Under a wheelchair, two upright pieces guide the sprung travel of a drive unit and pass its thrust to the chair. Measured down from the lower face of the holder, which grips each piece in a 15.92 mm bore 19 mm deep with a 4 mm cross pin 8 mm above that face, a dry-running bush of 16 mm bore and 20 mm length has its middle at 78.5, and travels between 63.5 and 103.5. The yoke that holds the bush must be stopped when its underside, 12 mm below the bush's middle, reaches 115.5; the floor is 122.5 away at the nearest, the thrust on each piece peaks at 154 N sideways at the bush, and twenty a year go into service indoors and on dry paving.

A dry bush wants a smooth surface that won't rust, so I start from stainless 303 bright bar and grind the whole length centreless to 15.95 mm. The same diameter slides in the bush and presses into the 15.92 mm holder, so the rod needs no step. A cross hole takes the pin.

The rod bends most at the holder's face with the bush at its lowest: 154 N × 103.5 mm = 15.9 N m, or 40 MPa. The lower end bends far less, so I bore it 10 mm wide and 80 mm deep, which saves about 50 g. At the top of that bore the stress is about 30 MPa.

A groove for a 16 mm circlip stops the yoke at 115.5 mm. The rod ends 1.9 mm below the groove, 118.5 mm under the holder, and so stays 4 mm off the floor at the lowest.

The model, in FreeCAD:

```python
"""Guide rod. Its top is z = 0; the holder's lower face, from which the brief measures down, is at z = -19."""

import math

import FreeCAD as App
import Part
from FreeCAD import Vector

SLIP = 0.03  # widens the cross hole, so that the pin slides through the rod
LEAD = 0.5  # lead-in chamfers
TYRE_D = 125
AXLE_Z = TYRE_D / 2
CLIP_T, CLIP_GROOVE_W = 1, 1.1  # DIN 471, 12 x 1 and 16 x 1
CLIP_GROOVE_D = {12: 11.5, 16: 15.2}
BAR_Z = 172
HOLDER_H = 32
BOSS_L = 15
HOLDER_Z = BAR_Z - HOLDER_H / 2
RISE = 25
ROD_D = 16
ROD_PLAY = 0.05
ROD_SEAT_L = 19
ROD_BORE = 10
ROD_BORE_L = 80
ROD_PIN_D = 4
ROD_PIN_AT = 8
GUIDE_BUSH = (16, 18, 20)
GUIDE_LIP = 2
YOKE_Z = AXLE_Z - GUIDE_BUSH[2] / 2 - GUIDE_LIP
ROD_TOP, CLIP_Z = HOLDER_Z - BOSS_L + ROD_SEAT_L, YOKE_Z - RISE - CLIP_T
ROD_L = ROD_TOP - CLIP_Z + 2
ROD_GROOVE_AT = CLIP_Z - ROD_TOP + CLIP_T - CLIP_GROOVE_W


def drill_point(diameter):
    return diameter / 2 / math.tan(math.radians(59))


def groove(outer, inner, z, width):
    ring = Part.makeCylinder(outer / 2 + 1, width, Vector(0, 0, z))
    return ring.cut(Part.makeCylinder(inner / 2, width, Vector(0, 0, z)))


rod = Part.makeCylinder((ROD_D - ROD_PLAY) / 2, ROD_L, Vector(0, 0, -ROD_L))
rod = rod.makeChamfer(LEAD, [e for e in rod.Edges if isinstance(e.Curve, Part.Circle)])
rod = rod.cut(groove(ROD_D, CLIP_GROOVE_D[ROD_D], ROD_GROOVE_AT, CLIP_GROOVE_W))

bore = Part.makeCylinder(ROD_BORE / 2, ROD_BORE_L, Vector(0, 0, -ROD_L))  # lightens the end that bends least
bore_end = Part.makeCone(ROD_BORE / 2, 0, drill_point(ROD_BORE), Vector(0, 0, ROD_BORE_L - ROD_L))
rod = rod.cut(bore.fuse(bore_end))

pin_hole = Part.makeCylinder((ROD_PIN_D + SLIP) / 2, 2 * ROD_D, Vector(0, -ROD_D, ROD_PIN_AT - ROD_SEAT_L), Vector(0, 1, 0))
rod = rod.cut(pin_hole)

result = rod
Part.show(result)
```
